This is the top of a lifting platform, 50 a year. It carries steel frames of 2000 x 1000 mm, loaded to 1000 kg, which bear along their two long sides and are slid on over the ends. With the load off centre, one end of each side takes up to 4.7 N/mm.

Datum: the middle of the deck. The platform is 2000 long and 1000 wide. Two lengthwise ribs support the plate from below; their outer faces are 335 either side of the centreline. Separate plates close both ends. With the deck lowered its top is 600 above the floor, and covers below reach 475.

Four M16 threads in the rest posts must then be reachable from above, for lifting rings: at 435 to the rear and 355 either side, and at 687 to the front and 150 either side.

The load stands on the very edges, 165 mm outside the ribs. At 4.7 N/mm that bends a 4 mm plate to 4.7 x 165 / 2.67 = 290 MPa. S235 would yield, so the deck is S355; a 3 mm plate would fail even in that.

Both long sides are folded down, to 80 mm overall. The fold stiffens the edge just where the frame bears and spreads a local peak along it. It also gives a smooth, rounded edge to a part that people brush against, and it ends 45 mm above the covers when lowered. That gap spares a finger, which needs 25 mm, but not a hand, which needs 100: a bare rim would crush a hand on the covers as it comes down. So safety edges, 25 mm high, hang behind the rim over the covers and stop the lowering at a touch. They start 5 mm above the folds' lower edges and stand out 20 mm below them, which leaves a finger its 25 mm with the deck down.

The covers lie under the last 250 mm at both ends. There each fold has two M5 threads, 18 mm above its lower edge, eight in all. Each pair holds a 250 mm length of 30 x 20 x 4 angle, its short leg up, with a safety edge as long beneath it. The M5 x 8 screws go in from inside and end flush, so the outside stays smooth.

Two things are asked of others. The end plates come down as low as the folds, so their designer is asked for threads at the same height and a 930 mm safety edge behind each plate, on the same angle. The designer of the controls is asked to stop the deck within 5 mm of a touch, and to let it still rise off the hand. With 0.1 s for relay and valve, it may then come down on the covers at no more than 5 / 0.1 = 50 mm/s.

The ends stay flat and unfolded, so a frame slides on without a step and the end plates can be fitted from below. One sheet, laser-cut and folded twice, needs no tool. The laser leaves the ends and the lower edges of the folds sharp, so these are broken by 0.4 mm before painting.

Four 20 mm holes lie over the threads in the posts. They pass an M16 shank with 2 mm to spare all round, which takes up the scatter between deck and chassis.

The model, in build123d, which still lacks the 0.4 mm breaks on the sharp edges:

```python
"""Deck plate."""

from build123d import *

WIDTH = 1000
RAIL_Y = 355
EYE_HOLE = 20
SIDE_POST_X = -435
END_POST_X = 687
END_POST_Y = 150
SIDE_POSTS, END_POSTS = ([Pos(x, -y, 0), Pos(x, y, 0)] for x, y in ((SIDE_POST_X, RAIL_Y), (END_POST_X, END_POST_Y)))
DECK_L, DECK_H, DECK_T = 2000, 80, 4
RIM_THREAD, RIM_THREAD_XS, RIM_THREAD_UP = 5, (790, 950), 18  # they hold the safety edges over the covers; up from the fold's lower edge


def bent_section(plane, outside, t):
    """Section of a sheet whose outer face follows these corners anticlockwise; the inner radius is t."""
    points = [Vector(p) for p in outside]
    inward = [(b - a).normalized().rotate(Axis.Z, 90) for a, b in zip(points, points[1:])]
    inside = [p + (m + n) * (t / (1 + m.dot(n))) for p, m, n in zip(points, inward[:1] + inward, inward + inward[-1:])]
    with BuildSketch(plane) as section:
        with BuildLine():
            FilletPolyline(*points, radius=2 * t)
            FilletPolyline(*inside, radius=t)
            Line(points[0], inside[0])
            Line(points[-1], inside[-1])
        make_face()
    return section.sketch


half, edge = WIDTH / 2, DECK_T - DECK_H
with BuildPart() as plate:
    extrude(bent_section(Plane.YZ, [(half, edge), (half, DECK_T), (-half, DECK_T), (-half, edge)], DECK_T), amount=DECK_L / 2, both=True)
    with Locations(*SIDE_POSTS, *END_POSTS):
        Hole(EYE_HOLE / 2, DECK_T)
    with BuildSketch(Plane.XZ):  # both folds
        with Locations(*[(end * x, edge + RIM_THREAD_UP) for end in (-1, 1) for x in RIM_THREAD_XS]):
            Circle(RIM_THREAD / 2)  # M5, drawn at its full diameter
    extrude(amount=WIDTH, both=True, mode=Mode.SUBTRACT)

result = plate.part
```
